Please design the housing that joins a servo motor to a ball screw and holds both on a stage plate. Each machine has three, so 750 a year.

Take the screw's axis as datum, with x = 0 at the support unit's flange.
- Support unit: spigot 40 across and 17 long, four M5 screws on a 50 circle at 45°.
- The screw's end reaches 45 behind that flange. A lock nut sits 17 to 26 behind it.
- Motor: NEMA 23, pilot 38.1, four M4 screws on a 47.14 square, shaft 33 long. Leave 2 between the shaft ends.
- A clamp coupling, 30 across and 32 long, joins them. Its screws and the lock nut must be reached after assembly.
- The plate's face lies 29 below the axis, and may be recessed by 2.
- On two stages the moving plate passes overhead with a slot 106 wide, centred on the axis. On the third it has no slot, and its edge runs past on one side, 45 from the axis. On all three, stay below 29 above the axis.

Thrust is 5.2 kN in service, with peaks of 9 kN.

Motor and screw must share one axis, so a single aluminium block holds both pilots: 40 across and 17.5 deep at one end, 38.2 across and 3 deep at the other, joined by a 36 bore. The shafts fix the length: 33 + 2 + 45 = 80.

The bore leaves 3 mm round the coupling. A slot 22 wide, open at the top from 18 to 70 behind the flange, reaches its clamp screws and the lock nut.

Thrust should not rest on screw friction. The block's foot therefore stands 2 mm deep in a recess of the plate, and its end face bears on the wall: 9,000 / (72 × 2) = 63 MPa at the peak, well within what 6061-T6 bears.

Four M6 screws go down through the full height at the corners. Their heads are sunk so that nothing stands above the top face, 28 over the axis. At 72 wide, the block has 17 mm free on each side in the moving slot, and 45 - 36 = 9 mm beside the edge of the third stage's plate.

CAD program (CadQuery, mm):

```python
"""Screw housing."""

import math
import cadquery as cq

RAIL_SEAT = 2
SCREW_Z = 29
HOUSING_L, HOUSING_W, HOUSING_BORE, SUPPORT_D, SUPPORT_PCD = 80, 72, 36, 40, 50  # flanged support unit
ACCESS_X, ACCESS_W = (-70, -18), 22  # the slot that reaches the coupling's clamp screws and the lock nut
SERVO_PILOT = 38.1
SERVO_HOLES = 47.14
PITCH = {3: 0.5, 4: 0.7, 5: 0.8, 6: 1, 8: 1.25, 12: 1.75, 16: 2}
TAP_DRILL = {3: 2.5, 4: 3.3, 5: 4.2, 6: 5, 8: 6.8, 12: 10.2, 16: 14}
CLEARANCE = {3: 3.4, 4: 4.5, 5: 5.5, 6: 6.6, 8: 9}
COUNTERBORE = {3: 6.5, 4: 8, 5: 10, 6: 11, 8: 15}


def thread_depth(d, length, grip):
    return math.ceil(length - grip + 2 * PITCH[d])


def tap(spots, d, length, grip):
    """Tapped holes, blind with room under the tap."""
    thread = thread_depth(d, length, grip)
    return spots.cboreHole(TAP_DRILL[d], d, thread, depth=thread + math.ceil(2 * PITCH[d]))


access = (
    cq.Workplane("XY")
    .center(sum(ACCESS_X) / 2, 0)
    .rect(ACCESS_X[1] - ACCESS_X[0], ACCESS_W)
    .extrude(SCREW_Z)
    .edges("|Z")
    .fillet(7)
)

housing = (
    cq.Workplane("XY", origin=(0, 0, -SCREW_Z - RAIL_SEAT))
    .box(HOUSING_L, HOUSING_W, 2 * SCREW_Z + RAIL_SEAT - 1, centered=(True, True, False))
    .translate((-HOUSING_L / 2, 0, 0))
    .faces(">X")
    .workplane(origin=(0, 0, 0))
    .cboreHole(HOUSING_BORE, SUPPORT_D, 17.5)
    .faces("<X")
    .workplane(origin=(0, 0, 0))
    .hole(SERVO_PILOT + 0.1, 3)
    .cut(access)
)

# Clearance holes with sunk heads
housing = (
    housing.faces(">Z")
    .workplane(origin=(0, 0, 0))
    .pushPoints([(x, y) for x in (-60, -8) for y in (-28, 28)])
    .cboreHole(CLEARANCE[6], COUNTERBORE[6], 6)
)

support_spots = housing.faces(">X").workplane(origin=(0, 0, 0)).polarArray(SUPPORT_PCD / 2, 45, 360, 4)
housing = tap(support_spots, 5, 20, 10)

servo_spots = housing.faces("<X").workplane(origin=(0, 0, 0)).rarray(SERVO_HOLES, SERVO_HOLES, 2, 2)
housing = tap(servo_spots, 4, 12, 5)

result = housing
```
